Each arm of a drone starts as a 41.3 mm tube that must be held between two flat boards in the craft's centre. Distances run outward from the centre and heights from the tube's axis. The tube begins at 143 mm. The lower board's top is at height -44.1, with M3 nuts at 101 and 127, 14.7 mm to each side. The upper board's underside is at -6.5, with M3 screws from above at 100 and 123, 29 mm to each side. A battery corner overhangs to 138, above height -1.3. The rotor lifts with 74 N at 600. A speed controller of 44 x 23 mm, giving off about 10 W, shares the two inner lower screws and needs cooling. Build 1,200 a year.

A channel suits this: its floor and two outward brims lie flat on the boards, and its cheeks grip the tube. I laser-cut it from 1.52 mm 5052-H32 and bend it four times at R1.6, which 6061-T6 would not stand. The controller lies on the floor and sheds its heat into the metal.

Under the battery the channel is 37.6 mm high, board to board. Past the battery the cheeks rise to 6 mm above the tube's axis and run on to 226, with three rivet holes each between 156 and 219. Without help from glue, a moment of 30 N m over that 63 mm puts about 240 N on each outer rivet.

The cheeks are most stressed just past the brims, at 143, where they are about 30 mm high. If they took everything there, 34 N m would give about 76 MPa. Each bend runs out in a round of R3, so that no sharp notch starts a crack. The brims have holes for clinch nuts.

CAD program (FreeCAD, mm):

```python
"""Bracket. A channel between the two boards, which take the arm's moment from it as a pull and a push."""

import math
import FreeCAD as App
import Part
from FreeCAD import Vector

BODY_WALL = 1.5
BELLY_Z = -50
SPAR_D = 41.275
M3_HOLE = 3.4
SHEET, BRACKET_T, BEND_R = 1.21, 1.52, 1.6
CLINCH = {3: (4.2, 6.3, 1.5), 4: (5.4, 7.9, 2)}  # self-clinching nuts: hole, body, height
PILLAR_FOOT_T = 3.2
SPACER_H, PCB_T, STANDOFF_L = 6, 1.6, 30  # stacked, they set the distance between the boards
BELLY_IN = BELLY_Z + BODY_WALL
BOTTOM_Z = BELLY_IN + PILLAR_FOOT_T
BOTTOM_TOP = BOTTOM_Z + SHEET
DECK_Z = BOTTOM_TOP + SPACER_H + PCB_T + STANDOFF_L
BRACKET_FROM, BRACKET_TO, BRIM_TO, BRIM_W = 95, 141, 135, 68
CHEEK_KNEE, CHEEK_TO, CHEEK_H, CHEEK_SLOPE = (172, -23.5), 226, 12, 60
RELIEF_R, RELIEF_L, RELIEF_DIP = 3, 8, 0.3  # each bend runs out into its cheek in a round
SPAR_RIVETS = (156, 188, 219)
SPAR_RIVET_HOLE = 3.1
ESC_AT, FOOT_AT, FOOT_PITCH = 101, 127, 29.4  # the inner pair of a bracket's foot screws also holds a speed controller
FOOT_SCREWS = tuple((station, side * FOOT_PITCH / 2) for station in (ESC_AT, FOOT_AT) for side in (-1, 1))  # station, offset
BRIM_SCREWS = tuple((station, side * 29) for station in (100, 123) for side in (-1, 1))  # station, offset
ESC_Z = BOTTOM_TOP + BRACKET_T
CHEEK_LOW, CHEEK_HIGH = BOTTOM_TOP + BEND_R + BRACKET_T, DECK_Z - BEND_R - BRACKET_T  # a cheek is flat between these heights


def rounded(corners):
    """The face within these corners, each given as a point and its radius, 0 for a sharp one."""
    arcs, ends = [], []
    for i, (point, radius) in enumerate(corners):
        if not radius:
            arcs.append(None)
            ends.append((point, point))
            continue
        back = (corners[i - 1][0] - point).normalize()
        ahead = (corners[(i + 1) % len(corners)][0] - point).normalize()
        half = back.getAngle(ahead) / 2
        reach = radius / math.tan(half)
        middle = point + (back + ahead).normalize() * (radius / math.sin(half) - radius)
        start, end = point + back * reach, point + ahead * reach
        arcs.append(Part.Arc(start, middle, end).toShape())
        ends.append((start, end))
    edges = []
    for i, arc in enumerate(arcs):
        if arc:
            edges.append(arc)
        edges.append(Part.LineSegment(ends[i][1], ends[(i + 1) % len(ends)][0]).toShape())
    return Part.Face(Part.Wire(edges))


def bent(thickness, station, *points):
    """The section of a strip of sheet whose middle runs through these corners, all of them square."""
    points = [Vector(station, y, z) for y, z in points]
    runs = [(b - a).normalize() for a, b in zip(points, points[1:])]
    normals = [Vector(1, 0, 0).cross(run) * (thickness / 2) for run in runs]
    left, right = [(points[0] + normals[0], 0)], [(points[0] - normals[0], 0)]
    for point, before, after, run in zip(points[1:], normals, normals[1:], runs[1:]):
        radii = (BEND_R, BEND_R + thickness)
        if before.dot(run) < 0:
            radii = radii[::-1]
        left.append((point + before + after, radii[0]))
        right.append((point - before - after, radii[1]))
    left.append((points[-1] + normals[-1], 0))
    right.append((points[-1] - normals[-1], 0))
    return rounded(left + right[::-1])


def bracket_side(low, high):
    """By station and height, from its floor at low to its brim at high. It passes under the corner of the battery, and reaches on along the tube."""
    nose, valley = CHEEK_H / 2, CHEEK_HIGH - RELIEF_DIP
    rise = BRIM_TO + RELIEF_L + (nose - valley) / math.tan(math.radians(CHEEK_SLOPE))
    corners = [
        (BRACKET_FROM, low, 0),
        (BRACKET_TO, low, 0),
        (BRACKET_TO, CHEEK_LOW + RELIEF_DIP, RELIEF_R),
        (*CHEEK_KNEE, 0),
        (CHEEK_TO, -nose, 0),
        (CHEEK_TO, nose, 0),
        (rise, nose, 0),
        (BRIM_TO + RELIEF_L, valley, 0),
        (BRIM_TO, valley, RELIEF_R),
        (BRIM_TO, high, 0),
        (BRACKET_FROM, high, 0),
    ]
    face = rounded([(Vector(x, -BRIM_W, z), radius) for x, z, radius in corners])
    rivets = [Part.makeCylinder(SPAR_RIVET_HOLE / 2, 2 * BRIM_W + 2, Vector(station, -BRIM_W - 1, 0), Vector(0, 1, 0))
              for station in SPAR_RIVETS]
    return face.extrude(Vector(0, 2 * BRIM_W, 0)).cut(rivets)


side, low, high, parting = (SPAR_D + BRACKET_T) / 2, BOTTOM_TOP + BRACKET_T / 2, DECK_Z - BRACKET_T / 2, BRIM_TO + RELIEF_L / 2

channel = bent(BRACKET_T, parting, (-BRIM_W / 2, high), (-side, high), (-side, low), (side, low), (side, high), (BRIM_W / 2, high))
channel = channel.extrude(Vector(BRACKET_FROM - parting, 0, 0))
cheeks = bent(BRACKET_T, parting, (-side, CHEEK_H), (-side, low), (side, low), (side, CHEEK_H))
cheeks = cheeks.extrude(Vector(CHEEK_TO - parting, 0, 0))
bracket = channel.fuse(cheeks).removeSplitter()
bracket = bracket.common(bracket_side(BOTTOM_TOP - 1, DECK_Z + 1))

holes = [Part.makeCylinder(M3_HOLE / 2, BRACKET_T, Vector(*spot, ESC_Z - BRACKET_T)) for spot in FOOT_SCREWS]
holes += [Part.makeCylinder(CLINCH[3][0] / 2, BRACKET_T, Vector(*spot, DECK_Z - BRACKET_T)) for spot in BRIM_SCREWS]

result = bracket.cut(holes).removeSplitter()
Part.show(result)
```
